On a quarter-turn lock for an outdoor cabinet door, this piece swings behind a fixed keeper and pulls the door 4 mm inward onto its gasket. The lock drives it by an 8 mm square, 3.6 mm long, whose shoulder is level with the keeper's back face; from the lock's axis the keeper begins 24 mm toward the jamb and extends from 37 mm below to 13 mm above, and the jamb itself is 93 mm away. Unlocked, the piece points straight up and must pass the keeper as the door opens; locked, it points at the jamb and holds about 53 N (gasket 30 N/m x 3.05 m, times the lever ratio 341/592), and it must not work loose on its square; 120 are needed a year.

The gasket has to be squeezed by the turn itself, so the leading edge of the arm is bent away from the keeper by 20 degrees. This ramp drops about 7 mm over its length, enough to catch a door that stands 4 mm out. Behind it the arm is flat. Once locked, the gasket presses flat on flat and has no slope by which to turn the cam back.

The arm reaches 48 mm from the axis and overlaps the keeper by 24 mm. The ramp begins 18 mm from the axis, so with the arm upright it passes 5 mm above the keeper. A notch 5 mm wide separates the bend from the hub, which stays flat.

I laser-cut 4 mm stainless 304, bend it once and tumble off the burrs. At the notch the arm is 18 mm wide, and 53 N at the tip gives 53 x 35 / (18 x 4² / 6) = 39 MPa. The 4 mm also stand 0.4 mm above the drive square, so the lock's screw clamps the cam. The square hole is 8.2 mm.

CAD program (FreeCAD, mm):

```python
"""Cam. Turns behind the keeper; the ramp leads and draws the door onto its seal.

The lock's axis is x = y = 0. Locked, x points at the jamb, y down and z out of the cabinet; the face at z = 4 meets the keeper.
"""

import math

import FreeCAD as App
import Part
from FreeCAD import Vector

LOCK_SQUARE = 8
CAM_L, CAM_W, CAM_T, CAM_R, RAMP_L, RAMP_W, RAMP_ANGLE, RAMP_AT = 48, 36, 4, 5, 20, 30, 20, 4


def outline(points):
    """A polygon; a third number rounds that corner."""
    corners = [Vector(p[0], p[1], 0) for p in points]
    arcs = []
    for i, p in enumerate(points):
        corner = corners[i]
        if len(p) == 3:
            radius = p[2]
            back = (corners[i - 1] - corner).normalize()
            ahead = (corners[(i + 1) % len(corners)] - corner).normalize()
            half = back.getAngle(ahead) / 2
            setback = radius / math.tan(half)
            middle = (back + ahead).normalize() * (radius / math.sin(half) - radius)
            arcs.append((corner + back * setback, corner + middle, corner + ahead * setback))
        else:
            arcs.append((corner, None, corner))

    edges = []
    for i, (start, middle, end) in enumerate(arcs):
        if middle is not None:
            edges.append(Part.Arc(start, middle, end).toShape())
        edges.append(Part.LineSegment(end, arcs[(i + 1) % len(arcs)][0]).toShape())
    return Part.Face(Part.Wire(edges))


heel, hub = CAM_L - RAMP_W, CAM_L - RAMP_W - CAM_R
plate = outline([(-CAM_W / 2, -CAM_W / 2, 10), (CAM_L, -CAM_W / 2, 10), (CAM_L, RAMP_AT), (heel, RAMP_AT), (heel, 0, 2), (hub, 0, 2),
                 (hub, CAM_W / 2, 10), (-CAM_W / 2, CAM_W / 2, 10)]).extrude(Vector(0, 0, CAM_T))
square = LOCK_SQUARE + 0.2
plate = plate.cut(Part.makeBox(square, square, CAM_T + 2, Vector(-square / 2, -square / 2, -1)))

root = Part.Face(Part.makePolygon([Vector(heel, RAMP_AT, 0), Vector(heel, RAMP_AT, CAM_T), Vector(CAM_L, RAMP_AT, CAM_T),
                                   Vector(CAM_L, RAMP_AT, 0), Vector(heel, RAMP_AT, 0)]))
bend, axis = Vector(0, RAMP_AT, -CAM_R), Vector(-1, 0, 0)
curve = root.revolve(bend, axis, RAMP_ANGLE)
ramp = Part.makeBox(RAMP_W, RAMP_L, CAM_T, Vector(heel, RAMP_AT, 0)).rotated(bend, axis, RAMP_ANGLE)

result = plate.fuse([curve, ramp]).removeSplitter()
Part.show(result)
```
